Inside the earthed metal lid of a chip holder, a circuit board with contacts at up to 1.5 kV faces the lid's roof with only 2.3 mm of air, and 300 insulating layers a year are to go between them. With the middle of the floating plate that carries the board as datum and y rearward, the board covers x ±20 and y -21 to 27, and the lid's cavity is 65 mm wide with its front wall at y -28.5 and corners of 4.5 mm radius. The plate's top, 64 x 56 mm, rests 1.2 mm below the roof and must be free to rise 0.7 mm; four 4 mm shoulder screws pass at x ±27, y ±22, four 6 mm springs at x ±27, y -13 and 5, a beam through the plate's 12 mm window at y 2, and an earth screw with an 8 mm washer sits on the roof at x 25.5, y 35.

The air gap shrinks to 1.5 mm when the plate rises fully, so I do not rely on air alone. A sheet of polycarbonate is glued to the roof.

The plate needs 0.7 of the 1.2 mm, which leaves 0.5 mm for the sheet and its glue. A 0.5 mm sheet would take all of it, and with 0.05 mm of transfer tape as glue the plate would rise only 0.65 mm, 0.05 mm too little. So the sheet is 0.375 mm thick, a stock thickness of film, which leaves 1.2 - 0.375 - 0.05 = 0.775 mm for the plate. The plate also stops against this sheet when it rises fully, and polycarbonate is tough enough for that.

At a usual 15 kV/mm the sheet holds 15 x 0.375 = 5.6 kV, almost four times the working voltage.

The sheet is 64 x 58 mm. It covers the whole board and runs 3 mm past its rear edge, yet ends 1 mm short of the earth screw's washer, which needs bare metal. Corners of 5 mm radius fit the cavity.

The holes are 5 mm for the shoulder screws and 7 mm for the springs, so both move without rubbing. The beam's hole is 12 mm, as in the plate.

The part is flat, so a steel-rule die cuts it, a cheap tool for 300 a year. A laser would need no tool, but it chars polycarbonate, and carbon on the edges spoils an insulator.

The model, in OpenSCAD:

```openscad
// Lid liner. Insulates the roof from the electrode board.

$fn = 96;

SIDES = [-1, 1];

// The corners of a rectangle about x, y.
function grid(dx, dy, x = 0, y = 0) =
    [for (i = SIDES, j = SIDES) [x + i * dx / 2, y + j * dy / 2]];

WINDOW_Y = 2;
LINER_T = 0.375;  // with 0.05 of tape, it lets the plate rise 0.775
FACE = [64, 56];
SEAL_SPRINGS = grid(54, 18, 0, -4);
SEAL_COIL = 6;
FACE_BOLTS = grid(54, 44);
WINDOW_D = 12;
HV_PAD_Y = 24;

// A rectangle between limits, its corners rounded by r.
module rounded_rect(x0, x1, y0, y1, r) {
    offset(r = r) offset(delta = -r)
        translate([x0, y0]) square([x1 - x0, y1 - y0]);
}

module holes(d, places) {
    for (p = places) translate(p) circle(d = d);
}

module liner() {
    linear_extrude(LINER_T) difference() {
        rounded_rect(-FACE[0] / 2, FACE[0] / 2, -FACE[1] / 2, HV_PAD_Y + 6, r = 5);
        holes(WINDOW_D, [[0, WINDOW_Y]]);
        holes(5, FACE_BOLTS);
        holes(SEAL_COIL + 1, SEAL_SPRINGS);
    }
}

liner();
```
